Design the member that passes over the left headlight of an ATV's front guard.

- Datum on the vehicle's middle plane, at the nose, where the axes of the main tube's two middle straights meet; points are (out, back, up) in mm, on this part's axis.
- Foot: on a 38 mm main tube at (169, 30, 12). That tube runs 18 mm back and 7 mm up per 100 mm out.
- Upper hoop, 32 mm, joins from the inner side at (262, 85, 165). It comes down 60 mm and forward 17 mm per 100 mm out.
- The main tube's end, 38 mm, comes up from below and is welded on at (547, 206, 220). It runs 18 mm out and 15 mm back per 100 mm up.
- The outer end stays open for welding and coating, then takes a push-in plug that reaches 13 mm deep and has a thin head.
- The lens below, 290 to 470 out, reaches up to 150 and must stay uncovered from the front.
- A sapling pushes 1,000 N rearward at the outer joint.
- Outdoors, muddy, salted roads.
- 1,500 a year.

The worst case is the sapling with no help from the main tube. The lever from the upper hoop's joint to the outer joint is about 290 mm, so the moment is 290 N·m. In 38 x 1.5 S235 tube that is 192 MPa, below the yield of 235. A 32 x 1.5 tube would reach 277 MPa.

One bend of about 49° at the shoulder, on an 80 mm radius, takes the tube from its rising leg to a run that clears the top of the lens.

The foot is coped with a 38 mm saw. The outer end is cut square for the plug and stands 19 mm past the main tube's axis. That leaves about 6 mm of land beyond the saddle for the weld.

Two 4 mm vents are drilled under the upper hoop and the main tube's end. The outer one lies deeper than the plug reaches, so the plug doesn't block it.

The part in CadQuery (millimetres):

```python
"""Left brow tube."""

import math
import cadquery as cq

MAIN_D = 38  # main tube and brow tubes
WALL = 1.5
TUBE_BEND_R = 80  # on the centre line
SAW_RUN = 45  # of the hole saw, to either side of a saddle
VENT_D = 4  # one under each saddle
TIP_OVERHANG = 19  # brow tube past the main tube's axis: 6 of land for the weld, clear of the plug's seat
NOSE = (0, 0, 0)  # main tube, from its middle outward
DIP = (256, 46, 18)
ELBOW = (518, 182, 62)
TIP = (547, 206, 220)
SHOULDER = (270, 90, 182)  # brow tube
CROWN = (164, 102, 224)  # upper hoop
BROW_AT = 172  # main tube, from its middle
UPPER_HOOP_AT = 188  # brow tube, from its foot
OUT = cq.Vector(0, 1, 0)


def spot(corner):
    """Turns a corner (out, back, up) into the program's axes: origin at the shoulder's corner, x down, y out, z forward."""
    out, back, up = (c - s for c, s in zip(corner, SHOULDER))
    return cq.Vector(-up, out, -back)


def way(start, end):
    return (end - start).normalized()


def centre_line(corners):
    start, corner, end = corners
    into, onward = way(start, corner), way(corner, end)
    setback = TUBE_BEND_R * math.tan(into.getAngle(onward) / 2)
    bend_start, bend_end = corner - into * setback, corner + onward * setback
    return cq.Wire.assembleEdges([
        cq.Edge.makeLine(start, bend_start),
        cq.Edge.makeTangentArc(bend_start, into, bend_end),
        cq.Edge.makeLine(bend_end, end),
    ])


def swept(corners, d, bore=0):
    start, corner, end = corners
    into = way(start, corner)
    first_bend = into.cross(end - corner)
    section = cq.Workplane(cq.Plane(start, first_bend, into)).circle(d / 2)
    if bore:
        section = section.circle(bore / 2)
    return section.sweep(centre_line(corners))


def meeting(envelope, start, end):
    """Where a line from start to a point inside the tube meets it, and the tube's normal there."""
    inside = cq.Edge.makeLine(start, end).intersect(envelope)
    vertex = min(inside.Vertices(), key=lambda v: (v.Center() - start).Length)
    face = min(envelope.Faces(), key=lambda f: f.distance(vertex))
    point = vertex.Center()
    return point, face.normalAt(point).normalized()


def drill(at, along, d, depth):
    return cq.Workplane(cq.Plane(at, normal=along)).circle(d / 2).extrude(depth)


# The main tube is bent at the nose, so its middle lies inside the corner
main_way = way(spot(NOSE), spot(DIP))
lean = main_way.getAngle(OUT)
foot = spot(NOSE) + main_way * (BROW_AT + TUBE_BEND_R * (math.tan(lean) - lean))
shoulder, tip = spot(SHOULDER), spot(TIP)
end = tip + way(shoulder, tip) * TIP_OVERHANG
corners = [foot, shoulder, end]

# A coped end is cut square where its bore meets the other tube, so that its ears keep their wall
bore_r = MAIN_D / 2 - WALL
trim = round(math.sqrt((MAIN_D / 2) ** 2 - bore_r ** 2))
blank = swept([foot + way(foot, shoulder) * trim, shoulder, end], MAIN_D, 2 * bore_r)

# Saddle on the main tube
result = blank.cut(drill(foot - main_way * SAW_RUN, main_way, MAIN_D, 2 * SAW_RUN))

# Vents under the main tube and the upper hoop
envelope = swept(corners, MAIN_D).val()
line = centre_line(corners)
hoop_end = line.positionAt(UPPER_HOOP_AT / line.Length())
for start, landing in ((spot(ELBOW), tip), (spot(CROWN), hoop_end)):
    point, normal = meeting(envelope, start, landing)
    result = result.cut(drill(point + normal * WALL, normal * -1, VENT_D, 4 * WALL))
```
